A small pinion keeps the two fingers of an air gripper centred, and needs an axle to swing on. Heights are from the bottom of the axle's hole in the aluminium body.
- Body: blind hole, 6.00 mm diameter, 5 mm deep.
- Pinion: 6.00 mm bore, from 5 to 12.5 mm; teeth loaded from 6.5 to 12.5 mm.
- Cover: a blind 6.00 mm hole that opens at 12.95 mm and ends at 14.9 mm. It should steady the top.
- Load: 180 N sideways from the racks, in either direction.
- Motion: 95.5 degrees back and forth, 60 cycles a minute, greased once.
- The axle must not turn or lift in the body.
- -10 to 60 °C; 5,000 a year.

The pinion swings on a short, greased pin, so wear matters more than strength. I turn it from stainless 420, harden it and grind both diameters.

The foot is 6.04 mm, a 0.04 mm press in the body's hole, which holds it without a screw or shoulder. A taper 1.1 mm long starts it straight. Above the foot the pin is 5.96 mm and leaves the pinion 0.04 mm of play.

If the foot alone held it, 180 N at 4.8 mm above the foot would give 864 N mm; on a section modulus of 20.8 mm³ that is 42 MPa.

The length of 14.5 mm puts 1.55 mm of the pin inside the cover and stops 0.4 mm short of the end of its hole, so the cover never rests on the axle.

CAD program (build123d, mm):

```python
"""Pinion axle. The foot is pressed into the body; the pinion runs on the rest."""

from build123d import *

LEAD = 0.3  # lead-in chamfers
AXLE_SEAT_D, AXLE_RUN_D, AXLE_SEAT_L, AXLE_LEAD_L, AXLE_L = 6.04, 5.96, 5, 1.1, 14.5


def half_section(steps, axis=Axis.Z):
    """The sketch to revolve about an axis, through corners given as (diameter, place along the axis)."""
    with BuildSketch(Plane.XZ) as section:
        Polygon(*[(d / 2, at) for d, at in steps], align=None)
    return Plane(axis.position, z_dir=axis.direction).location * section.sketch


with BuildPart() as axle:
    revolve(half_section([
        (0, 0), (AXLE_SEAT_D - 2 * LEAD, 0), (AXLE_SEAT_D, AXLE_LEAD_L), (AXLE_SEAT_D, AXLE_SEAT_L - LEAD), (AXLE_RUN_D, AXLE_SEAT_L - LEAD),
        (AXLE_RUN_D, AXLE_L - LEAD), (AXLE_RUN_D - 2 * LEAD, AXLE_L), (0, AXLE_L)]), Axis.Z)

result = axle.part
```
